An acoustic modem with a flat base stands on the round back of an underwater vehicle. This part fills the space between them. Heights count from the crown of the skin under the modem's centre.

- Skin: 266.5 mm outside radius, straight lengthwise, 8 mm thick.
- Modem: 104 mm across, 80 mm tall, 1.1 kg. Two M5 threads, 14 mm deep, lie 30 mm ahead of and behind its centre.
- Two M5 x 25 countersunk screws come from inside the skin and need at least 8 mm of thread in the modem.
- The modem's lead leaves at its centre with a 24 mm plug already on, through a 25 mm hole in the skin.
- Loads: 22 N when the crane snatches, about 11 N of drag.
- Sea water to 6,000 m; two a year.

One face is flat and the other follows a 266.5 mm radius. For two pieces a year I sinter it in PA12, which needs no tool or fixture for the curve and stands sea water.

The screws set the height. Of their 25 mm, 8 go through the skin, and 8 mm of saddle at the crown leaves 9 mm in the modem. Towards the sides the saddle reaches 5.5 mm further down, so the modem's whole base is carried.

The diameter is 108 mm, a 2 mm rim round the modem. The underside is cut 0.15 mm clear of the skin, so that a slightly proud print still sits down. A 25 mm hole passes the plug, and two 5.5 mm holes pass the screws, with nearly 15 mm of nylon between them and the plug's hole. The loads are small enough to leave the block solid and plain.

The model, in CadQuery:

```python
"""Modem saddle."""

import cadquery as cq

HULL_R = 266.5
PLUG_R = 12
MODEM_R = 52
MODEM_SADDLE = 8
MODEM_SCREW = 30
LEAD_HOLE, SADDLE_GAP = 2 * PLUG_R + 1, 0.15  # each lead passes with its plug on
CLEAR = {3: 3.4, 4: 4.5, 5: 5.5, 6: 6.6, 8: 9, 10: 11}


def skin_under():
    """The tail, as seen by a piece that stands on its top; that piece's x points forward."""
    return (
        cq.Workplane("YZ")
        .center(0, -HULL_R)
        .circle(HULL_R + SADDLE_GAP)
        .extrude(2 * MODEM_R, both=True)
    )


def make_modem_saddle():
    return (
        cq.Workplane("XY", origin=(0, 0, MODEM_SADDLE))
        .circle(MODEM_R + 2)
        .extrude(-2 * MODEM_SADDLE)
        .cut(skin_under())
        .copyWorkplane(cq.Workplane("XY", origin=(0, 0, MODEM_SADDLE)))
        .pushPoints([(-MODEM_SCREW, 0), (MODEM_SCREW, 0)])
        .hole(CLEAR[5], 2 * MODEM_SADDLE)
        .copyWorkplane(cq.Workplane("XY", origin=(0, 0, MODEM_SADDLE)))
        .pushPoints([(0, 0)])
        .hole(LEAD_HOLE, 2 * MODEM_SADDLE)
    )


result = make_modem_saddle()
```
